- Main floor plate of a 500 g indoor robot; 5 a year. Datum: plate centre, front is −y, mm.
- Wheels: 52 across, 16.5 wide, centred at x ±44, axle 16 below the plate. Each puts 2.2 N into a bracket 30 wide, with M3 screws at (±24, ±10).
- Posts below: tenons 5 × 6 at (0, ±56.5).
- Uprights above: tabs 8 × 2.5 at (±32, −47.5) and (±9, −56), at 45°, outer ends forward; at (0, −31.25), (±24.5, −29) and (0, 46), along y.
- Fans 20 × 6 at (±12.25, −18) and gas sensors 9.2 across at (±12.25, −31.5) pass through; their board has M3 screws at (±10, −10).
- Motor wires pass near (0, 24).
- A 2 mm key must reach (34 and 60, −26 and 14), (53.5, −35.1) and (40.6, 38.3).
- All within 90 of the centre. Balance is 5 ahead of the axle: keep the tail light. The inside should be visible.

Laser-cut clear acrylic, 2.5 mm thick, gives every opening in one set-up and keeps the inside visible. The bracket screws are the loaded place: 2.2 N × 20 mm = 44 N mm, over the 23 mm left between the holes in the bracket's width, is about 2 MPa.

The disc is 140 mm across, well inside the 90 mm radius. Wheel slots of 20.5 × 60 mm leave 1 mm outboard of the tyre and 3 mm inboard, where the key for the two screws at x = 34 also passes. The other four key points get 4.5 mm holes. The outermost leaves 2.4 mm to the rim, enough because it carries no screw.

Tab slots are 0.3 mm larger than the tabs, for cement. Each fan slot runs into its sensor's window, which makes one opening for both. A 30 × 14 mm slot passes the motor wires. Two 22 mm windows at (±25, 46) take weight off the tail.

CAD program (CadQuery, mm):

```python
"""Lower deck."""

import cadquery as cq

SHEET = 2.5
DECK_D = 140
TAB, TAB_PLAY = 8, 0.3  # tabs locate every cemented plate
M3_CLEAR = 3.4
SIDE_WEB, NOSE_WEB, WEB_ANGLE = (32, -47.5), (9, -56), 45
KEEL_FRONT, TAIL_WEB_Y = -47.5, 46  # the tail web backs the rear post
WALL_X = 24.5
WALL_TAB_Y = -29
SLOT_X, SLOT_W, SLOT_L = 43, 20.5, 60
MOTOR_WAY, MOTOR_WAY_SIZE = (0, 24), (30, 14)
KEY_WAY_D = 4.5  # lets a straight 2 mm key up to a screw under the upper deck
TAIL_WINDOW, TAIL_WINDOW_D = (25, 46), 22  # takes weight off the tail
POST_T = 6
POST_Y = -56.5
POST_TENON = 5
REAR_POST_Y = 56.5
MOTOR_X = 30.5
MOUNT_BOLT_X, STRIP_PITCH = -6.5, 20
DUCT_X, GAS_SENSOR_Y, GAS_WINDOW = 12.25, -31.5, 10.5
FAN_Y = -18
FAN_W = 20
FAN_T = 6
GAS_STRIP_Y = -10
PACK_ANGLE = -30
DRIVER_AT = (47, -6)
DRIVER_HOLES = [(x, y) for x in (-13, 13) for y in (-20, 20)]
FRONT_BRIDGE_AT, REAR_BRIDGE_AT = (53.5, -35.1), (16, 53.5)


def spot(xy, turn=0):
    return cq.Location(cq.Vector(xy[0], xy[1], 0), cq.Vector(0, 0, 1), turn)


def both(xy):
    """A place on the left and its mirror image on the right."""
    return [(-xy[0], xy[1]), xy]


PACK = spot((0, 0), turn=PACK_ANGLE)
WEBS = [
    *(spot(p, turn=a) for web in (SIDE_WEB, NOSE_WEB) for p, a in zip(both(web), (WEB_ANGLE, -WEB_ANGLE))),
    spot((0, TAIL_WEB_Y), turn=90),
]
KEEL_L = FAN_Y + FAN_T / 2 - KEEL_FRONT
KEEL = spot((0, KEEL_FRONT + KEEL_L / 2), turn=90)
WALLS = [spot(p, turn=90) for p in both((WALL_X, WALL_TAB_Y))]
BRIDGES = [spot(FRONT_BRIDGE_AT), PACK * spot(REAR_BRIDGE_AT)]
MOUNT_BOLTS = [p for y in (-STRIP_PITCH / 2, STRIP_PITCH / 2) for p in both((MOTOR_X + MOUNT_BOLT_X, y))]
GAS_BOLTS = both((STRIP_PITCH / 2, GAS_STRIP_Y))
DRIVER_BOLTS = [(DRIVER_AT[0] + x, DRIVER_AT[1] + y) for x, y in DRIVER_HOLES]

wheel_slot = cq.Sketch().rect(SLOT_W, SLOT_L).vertices().fillet(1)

deck = (
    cq.Workplane("XY")
    .circle(DECK_D / 2)
    .extrude(SHEET)
    .pushPoints(both((SLOT_X, 0)))
    .placeSketch(wheel_slot)
    .cutBlind(SHEET)
    .pushPoints([MOTOR_WAY])
    .slot2D(*MOTOR_WAY_SIZE)
    .cutBlind(SHEET)
    .pushPoints(both(TAIL_WINDOW))
    .circle(TAIL_WINDOW_D / 2)
    .cutBlind(SHEET)
    .pushPoints([*WEBS, KEEL, *WALLS])
    .rect(TAB + TAB_PLAY, SHEET + TAB_PLAY)
    .cutBlind(SHEET)
    .pushPoints([(0, POST_Y), (0, REAR_POST_Y)])
    .rect(POST_TENON + TAB_PLAY, POST_T + TAB_PLAY)
    .cutBlind(SHEET)
)

# Each fan stands in a slot, and its gas sensor in a window ahead of it
gas_window = (
    cq.Workplane("XY")
    .moveTo(DUCT_X - GAS_WINDOW / 2, FAN_Y)
    .lineTo(DUCT_X - GAS_WINDOW / 2, GAS_SENSOR_Y)
    .threePointArc((DUCT_X, GAS_SENSOR_Y - GAS_WINDOW / 2), (DUCT_X + GAS_WINDOW / 2, GAS_SENSOR_Y))
    .lineTo(DUCT_X + GAS_WINDOW / 2, FAN_Y)
    .close()
    .extrude(SHEET)
)
deck = (
    deck.pushPoints(both((DUCT_X, FAN_Y)))
    .rect(FAN_W + TAB_PLAY, FAN_T + TAB_PLAY)
    .cutBlind(SHEET)
    .cut(gas_window)
    .cut(gas_window.mirror("YZ"))
)

deck = deck.pushPoints([*MOUNT_BOLTS, *GAS_BOLTS]).circle(M3_CLEAR / 2).cutBlind(SHEET)

# The two inner driver screws are reached through the wheel slot
deck = (
    deck.pushPoints([*BRIDGES, *(spot(bolt) for bolt in DRIVER_BOLTS if bolt[0] > DRIVER_AT[0])])
    .circle(KEY_WAY_D / 2)
    .cutBlind(SHEET)
)

result = deck
```
